In a quadcopter's belly, a compute module needs cooling and a firm seat. Taking the middle of the underside of the sink's plate as datum, the module (40 x 55 mm, M2.5 holes at 33 x 48 mm) lies 5.2 mm up, with a 15 mm square processor standing 2.4 mm down from it and a thermal pad, 1.25 mm thick and 6 W/mK, to be squeezed to 1 mm. Four M3 shoulder screws from below hold the sink on rubber grommets at ±14 across and ±33.5 along; a 30 mm fan, 10 mm thick, hangs underneath by two M3 screws at (12, 12) and (−12, −12), and the floor below has a window of 34 x 46 mm. The processor gives off 4 W in air of up to 45 °C, and 150 sinks a year are wanted.

4 W through 1 mm of pad under a 15 mm chip costs about 3 K, so the rest depends on the fins. Seven of them, 1.2 mm thick, 11 deep and 37 long, give 57 cm² on their sides. At 35 W/m²K they stand 20 K over the air, which puts the processor at 68 °C on the hottest day, to be measured with the fan running. The row is 30 mm wide, as wide as the fan, and leaves 4.5 mm of window at each end for air to enter.

The plate is 1.8 mm thick under the chip, which leaves exactly 1 mm for the pad. Four posts rise to 5.2 mm for the module. The plate's ends are as thick as that, to give the grommets' screws enough thread.

For the fan's screws I fill the space between two fins at each place and tap it. Posts above and fins below in one piece call for milling from 6061 aluminium, worked from both sides. Each filled space ends in two corners between its fins, which no end mill could cut square. They have a radius of 1.5 mm, for a 3 mm cutter, which passes the 3.6 mm gap.

CAD program (build123d, mm):

```python
"""Heat sink."""

import math
from build123d import *

MODULE_HOLES = [(x, y) for x in (16.5, -16.5) for y in (24, -24)]  # compute module: M2.5 at 33 x 48
SINK_SIZE = (40, 74)
SINK_T = 1.8
SINK_POST = 5.2
SINK_POST_D = 5.6
SINK_BAR, DAMPERS = 30, [(x, y) for x in (14, -14) for y in (33.5, -33.5)]
FINS = 7
FIN_T = 1.2
FIN_PITCH = 4.8
FIN_H = 11
FIN_L = 37
SINK_CORNER = 3
NOTCH_HALF = 9.5
NOTCH_Y = 21
NOTCH_R = 5.5
FAN_PITCH = 24
FAN_SCREWS = [(side * FAN_PITCH / 2,) * 2 for side in (1, -1)]
FAN_POST = 9
FAN_POST_R = 1.5  # left by a 3 mm cutter, where a filled space ends between its fins
FAN_THREAD = 7
FAN_DRILL = 9
CUT = Mode.SUBTRACT


def block(x, y, z, mode=Mode.ADD, corner=0):
    """A box between the given limits, with its upright edges rounded."""
    with BuildSketch(Plane.XY.offset(min(z))) as plan:
        with Locations((sum(x) / 2, sum(y) / 2)):
            size = abs(x[1] - x[0]), abs(y[1] - y[0])
            RectangleRounded(*size, corner) if corner else Rectangle(*size)
    extrude(plan.sketch, abs(z[1] - z[0]), mode=mode)


def rounds(points, d, span, mode=Mode.ADD, plane=Plane.XY):
    """Bosses or holes at points of a plane, between two heights above it."""
    with BuildSketch(plane.offset(min(span))) as plan:
        with Locations(*points):
            Circle(d / 2)
    extrude(plan.sketch, abs(span[1] - span[0]), dir=plane.z_dir, mode=mode)


def turned(points, mode=Mode.ADD, at=Location()):
    """A profile of radii and heights, revolved about z."""
    with BuildSketch(Plane.XZ) as profile:
        Polygon(*points, align=None)
    revolve(profile.sketch.moved(at), Axis.Z.located(at), mode=mode)


def about(size, middle=0):
    return middle - size / 2, middle + size / 2


with BuildPart() as sink:
    block(about(SINK_SIZE[0]), about(SINK_SIZE[1]), (0, SINK_POST), corner=SINK_CORNER)
    block(about(SINK_SIZE[0]), about(2 * SINK_BAR), (SINK_T, SINK_POST), CUT)
    for end in (1, -1):
        block(about(2 * NOTCH_HALF), (end * NOTCH_Y, end * SINK_SIZE[1]), (0, SINK_POST), CUT, NOTCH_R)
    rounds(MODULE_HOLES, SINK_POST_D, (SINK_T, SINK_POST))
    with BuildSketch():
        with GridLocations(FIN_PITCH, 0, FINS, 1):
            Rectangle(FIN_T, FIN_L)
    extrude(amount=-FIN_H)
    for x, y in FAN_SCREWS:
        block(about(FIN_PITCH, x), (math.copysign(FAN_POST, y), math.copysign(FIN_L / 2, y)), (-FIN_H, 0))
        fillet(sink.edges().filter_by(Axis.Z).filter_by_position(Axis.Y, *about(0.2, math.copysign(FAN_POST, y))), FAN_POST_R)
        turned([(0, 0), (1.5, 0), (1.5, FAN_THREAD), (1.25, FAN_THREAD), (1.25, FAN_DRILL - 0.45), (0, FAN_DRILL)], CUT, Pos(x, y, -FIN_H))
    rounds(MODULE_HOLES, 2.5, (0, SINK_POST), CUT)
    rounds(DAMPERS, 3, (0, SINK_POST), CUT)

result = sink.part
```
